Heavy parts get laid on the air tube of a parts washer, which is screwed into the end wall and otherwise hangs free over the tank's floor, so it needs a support near its far end that can take 200 N. The tube is 8 mm across, and 172 mm in from the wall's outer face, where the support belongs, its axis is 50.6 mm above the floor; air holes at 161 and 186 mm must stay open, and the tube is pushed in towards the wall, thread first, and turned to tighten it. The support stands in mineral degreaser and grit that people wipe out by hand, and 8,000 are made a year.

I use a bent angle of 1.52 mm DC01, blanked with its slot and then folded. Its foot, 20 x 50 mm, is spot-welded to the floor before painting, so no screw pierces the tank.

The upright is 50 mm wide and 68 mm tall, with a closed slot 9 mm wide and 14 mm high. The tube passes through it end first and can turn in it. The slot's lower end is 1 mm below the tube, so the rest doesn't force the thread out of line and only takes load when something presses the tube down. The upright stands more than 10 mm from either air hole.

Beside the slot, 41 x 1.52 mm is 62 mm², so 200 N gives about 3 MPa. As a strip 46 mm tall and free at the top, it would buckle only at about 3.6 kN.

The top corners are rounded to 10 mm, for the hands that wipe the floor.

The model, in CadQuery:

```python
"""Tube rest. Takes the weight of a part that is laid on the air tube."""

import math

import cadquery as cq

THIN = 0.91
THICK = 1.52
DRAFT = 1.5
CLEVIS_R = 10
AIR_UP = 47
REST_ALONG, REST_W, REST_FOOT, REST_H, REST_SLOT = 172, 50, 20, 68, (14, 9)

TILT = math.radians(DRAFT)
REST_UP = (
    AIR_UP * math.cos(TILT) + REST_ALONG * math.sin(TILT) - THIN + 2
)  # the tube lies low in its slot

rest = (
    cq.Workplane("YZ")
    .polyline(
        [
            (0, REST_H),
            (0, 0),
            (REST_FOOT, 0),
            (REST_FOOT, THICK),
            (THICK, THICK),
            (THICK, REST_H),
        ]
    )
    .close()
    .extrude(REST_W / 2, both=True)
)

# the bend, inside and outside
rest = rest.edges(cq.selectors.NearestToPointSelector((0, THICK, THICK))).fillet(THICK)
rest = rest.edges("|X and <Y and <Z").fillet(2 * THICK)

rest = rest.edges("|Y and >Z").fillet(CLEVIS_R)

slot = (
    cq.Workplane("XZ")
    .center(0, REST_UP)
    .slot2D(*REST_SLOT, angle=90)
    .extrude(-THICK)
)

result = rest.cut(slot)
```
